Behind a refrigerator dispenser's control board, six thin wires leave a plug and turn toward the cup side. They need cover from the hands and door parts that pass during fitting.
- Datum: middle of the board's top edge, on its front face; x toward the cup side, y up, depth to the rear, mm.
- Board: 60 wide, 1.6 thick.
- Plug: centred at x 0, y −11, its back at depth 8.6; the wires leave it rearward.
- Wires: 1.3 mm each, side by side, leaving toward +x at about depth 17.
- Two bosses for 2.9 mm screws at x ±18, y 11, their faces at depth 0, driven from the rear.
- No load but a hand's push; damp air.
- One per dispenser, 100,000 a year.

A small hood over the plug is enough, moulded in white ABS with 2 mm walls and left unpainted, as nobody sees it.

It is 66 mm wide, so its sides pass the 60 mm board with about 1 mm to spare each. It is 25 mm deep, which leaves 14 mm behind the plug for the wires to turn. It reaches 29 mm down over the board and is open at that lower end, so it drops on from behind after the harness is plugged in.

The wires leave through a wide notch in the +x side. The notch starts at the seat, so the guard goes on over wires that are already laid, with none to thread.

A flat foot, 50 mm wide, reaches past the board's top edge to the two bosses, with 3.2 mm holes for the screws. The screws are then clear of the board. The walls taper by 3 degrees for the mould.

CAD program (CadQuery, mm):

```python
"""Wire guard.

The origin is 5 mm above the board's top edge, level with its front face.
z points to the front, so the brief's depth is -z.
"""

import cadquery as cq

THIN = 2
DRAFT = 1
CLEAR_D = 3.2
GUARD_W = 66
GUARD_L = 34
GUARD_H = 25
GUARD_FOOT = 11
GUARD_HOLES = [(-18, 6), (18, 6)]
GUARD_WAY = [(-27, 1), (-25, 4 - GUARD_H), (-7, 4 - GUARD_H), (-5, 1)]
GUARD_END = cq.Plane(origin=(0, -GUARD_L, 0), xDir=(1, 0, 0), normal=(0, 10, 1))


def rounded_rect(width, height, radius):
    return cq.Sketch().rect(width, height).vertices().fillet(radius)


def guard_body(inset):
    return (
        cq.Workplane("XY")
        .center(0, -GUARD_L)
        .placeSketch(
            rounded_rect(GUARD_W - 2 * inset, 2 * (GUARD_L - inset), 4 - inset)
        )
        .extrude(inset - GUARD_H, taper=3)
        .faces("<Z")
        .edges()
        .fillet(2.6 - inset)
    )


foot = (
    cq.Workplane("XY")
    .center(0, GUARD_FOOT / 2 - 2)
    .placeSketch(rounded_rect(GUARD_W - 16, GUARD_FOOT + 4, 3))
    .extrude(-THIN, taper=DRAFT)
)
beyond_end = cq.Workplane(GUARD_END).rect(2 * GUARD_W, 2 * GUARD_W).extrude(-GUARD_W)
# way out for the wires
way = cq.Workplane("YZ").polyline(GUARD_WAY).close().extrude(GUARD_W)

guard = (
    guard_body(0)
    .union(foot)
    .cut(guard_body(THIN))
    .cut(beyond_end)
    .cut(way)
    .faces(">Z")
    .workplane(origin=(0, 0, 0))
    .pushPoints(GUARD_HOLES)
    .hole(CLEAR_D, THIN)
)

result = guard
```
